Hold the outer ring of a crossed roller bearing in a robot's wrist. The bearing is 60 × 76 × 8 mm; its inner ring reaches out to 65.1 mm and turns with the tool. Take its rear face as datum.

The outer ring sits in an aluminium housing and stands 0.2 mm proud of it. Round it the housing is flat out to 90 mm across, with at least 10 mm of metal for threads. A wall of 90 mm bore surrounds your part, and a floor lies 5.5 mm behind the datum. Inside turns a gear, 63 mm across for the first 3 mm and 67 mm beyond. Its pinion, 14 mm across and centred 38.8 mm from the axis, ends 4 mm behind the datum.

The tool can tilt the bearing with 75 N m at peak and pull on it with 100 N. The room is greased. No play is allowed: it would show at the welding wire. 300 wrists a year.

The bearing must stay clamped under 75 N m of tilt. Spread round its 76 mm edge, that is 75,000/(π × 38²) = 16.5 N/mm at the worst place, or about 0.5 kN for each of eight screws. M3 screws can hold that.

The ring is C45, turned from hollow bar and drilled in a jig. Its 70 mm bore leaves a 3 mm band on the outer ring, and stays clear of the turning inner ring at 65.1 mm and of the gear at 67 mm. The outside is 89 mm, half a millimetre inside the wall.

It is 3 mm thick. Low button heads of 1.65 mm then end 0.85 mm short of the floor. The pinion turns 1 mm behind the ring, between two of the screws. The screws lie on an 83 mm circle, midway across the housing's flat. Since the bearing stands 0.2 mm proud, they draw the ring down on the bearing first, and it presses like a spring. They pull 3.8 mm outside the bearing's flat face, which ends at 75.4 mm with its 0.3 mm chamfer, so the ring dishes, and its rim meets the housing at a twist of 0.2/6.5 = 0.031 rad. With a section of 9.5 × 3³/12 = 21.4 mm⁴, that takes 2π × 206,000 × 21.4 × 0.031/(39.75 × 3.8) = 5.7 kN, or 0.7 kN a screw. All of it is on the bearing, and it is more than the 0.5 kN needed. Of any further pull the bearing gets about two fifths, and the housing the rest.

The model, in CadQuery:

```python
"""Clamp ring."""

import cadquery as cq

CLEARANCE = {3: 3.4, 4: 4.5, 5: 5.5, 6: 6.6, 8: 9, 10: 11}

CAP_SPIGOT = 90
CLAMP_THICK = 3

result = (
    cq.Workplane("XY")
    .circle((CAP_SPIGOT - 1) / 2)
    .extrude(-CLAMP_THICK)
    .edges("%CIRCLE")
    .chamfer(0.3)
    .faces(">Z")
    .workplane()
    .hole(70)
    .faces(">Z")
    .workplane()
    .polarArray(83 / 2, 22.5, 360, 8)
    .hole(CLEARANCE[3])
)
```
